A solar array's frame is a ladder of steel tubes. This piece is the rung between its centre tube and the next one out.

- Both neighbours are 40 mm square and parallel. Their facing sides are at 20 mm and 444 mm from the array's middle.
- Top and bottom must be flush with them: trays lie on top, and the frame rests on buffers below.
- When the array is pulled down flat, a rubber buffer pushes up with 2.3 kN at 380 mm from the middle.
- Outdoors for years, on a vehicle.
- Keep it light, as it sits at the top of the machine.

The yearly need is 96.

Flush faces make the rung 40 mm high, and a tube keeps it light. I take 40 x 40 x 3 square tube in S235, sawn square to 424 mm and welded between its neighbours.

The buffer pushes 64 mm from the outer end, so the bending is 2,300 x 360 x 64 / 424 = 125 N m. On this tube that is about 26 MPa, little enough to leave the welds lightly loaded. The square section also gives the buffer a flat face to land on.

The rung has no holes. With both ends welded all round, the tube is closed and rain cannot get in to rust it from inside. All eight places take the same piece, either way round.

CAD program (FreeCAD, mm):

```python
"""Rung."""

import FreeCAD as App
import Part
from FreeCAD import Vector

POST_X = 464
BAR = 40
BAR_WALL = 3
BAR_R = 5


def rounded_bar(reach, width, height, radius, centre):
    """A bar along x with rounded long edges, centred on (y, z)."""
    length = reach[1] - reach[0]
    corner = Vector(reach[0], centre[0] - width / 2, centre[1] - height / 2)
    bar = Part.makeBox(length, width, height, corner)
    long_edges = [e for e in bar.Edges if abs(e.BoundBox.XLength - length) < 0.01]
    return bar.makeFillet(radius, long_edges)


RUNG_X = (BAR / 2, POST_X - BAR / 2)


def carrier_tube(reach):
    centre = (0, BAR / 2)
    outer = rounded_bar(reach, BAR, BAR, BAR_R, centre)
    inner = rounded_bar(reach, BAR - 2 * BAR_WALL, BAR - 2 * BAR_WALL, BAR_R - BAR_WALL, centre)
    return outer.cut(inner)


rung = carrier_tube(RUNG_X)

result = rung
Part.show(result)
```
